The chain pulls hard on the nose of each wheel motor, and the thin tray under it can't take that. Design a support that leads the pull into the wheel's crank. Eight a year, half of them for mirrored legs.

Datum: the axis of the crank's vertical tube. Its elbow has a steel collar 35 mm across, level with the space just under the tray. The motor's nose stands in a cradle on the tray, held from below by two M5 screws. These lie 29 mm outboard of the datum and 51.6 and 101.6 mm behind it. To tension the chain they must slide from 1.5 mm forward to 8.5 mm back.

The tyre's side is 39 mm inboard, the chain 61 mm outboard. At peak, the cradle presses down with about 1.2 kN, 77 mm behind the datum. An upright rib from the tube will be welded underneath.

A flat plate directly under the tray reaches all of this, and welds to collar and rib. I laser it from 6 mm S355.

At the front a 17.5 mm radius fits round the back of the 35 mm collar, which places the plate and gives the weld its length. From there it runs back to 120 mm. It spans from 20 mm inboard to 38 mm outboard, so tyre and chain each keep about 20 mm.

On its own the plate would bend: 1.2 kN at 59 mm behind the collar is 71 N m on 348 mm³, about 200 MPa, with enough give to slacken the chain. The rib takes most of that, so 6 mm is enough.

Two slots, 6 mm wide with 10 mm of travel, let the cradle slide. The plate has no top or bottom, so turned over it serves the mirrored leg. It is blackened after welding.

The part in CadQuery (millimetres):

```python
"""Tray bearer. Takes the chain's pull from the gearhead's nose to the outer elbow; turned over, it serves the other hand.

x runs outboard and y back. The datum, the vertical tube's axis, stands at x = 82 (CRANK_U), y = 0; z = 0 is the middle of the plate's thickness.
"""

import math
import cadquery as cq

FRAME_SQ = 57
TYRE_R = 125
TRAY_Z = 270
TRAY_OUT = 120
TRAY_BEARER, TRAY_BEARER_T = ((62, 4), (104, 4), (TRAY_OUT, 22), (TRAY_OUT, 120), (100, 120), (62, 40)), 6
CRADLE_U = 111
CRADLE_SCREW = 25
SLIDE, SLIDE_AT, SLIDE_W = 10, 3.5, 6  # slots that set the chain from 0.6 slack to 3.6 of take-up
ELBOW_BAND = 35
CRANK_U = 82
CHAIN_CENTRES = 189.65
DRIVE_Z = TRAY_Z + FRAME_SQ / 2
DRIVE_V = math.sqrt(CHAIN_CENTRES ** 2 - (DRIVE_Z - TYRE_R) ** 2)

CRADLE_SCREWS = [(CRADLE_U, DRIVE_V + s * CRADLE_SCREW) for s in (-1, 1)]

plate = (
    cq.Workplane("XY")
    .polyline(TRAY_BEARER)
    .close()
    .extrude(TRAY_BEARER_T / 2, both=True)
)
plate = plate.edges("|Z").edges("not (<X and <Y)").fillet(6)
plate = plate.edges("|Z").edges("<X and <Y").fillet(1)

elbow = (
    cq.Workplane("XY")
    .center(CRANK_U, 0)
    .circle(ELBOW_BAND / 2)
    .extrude(TRAY_BEARER_T, both=True)
)

slides = (
    cq.Workplane("XY")
    .pushPoints([(x, y + SLIDE_AT) for x, y in CRADLE_SCREWS])
    .slot2D(SLIDE + SLIDE_W, SLIDE_W, 90)
    .extrude(TRAY_BEARER_T, both=True)
)

result = plate.cut(elbow).cut(slides)
```
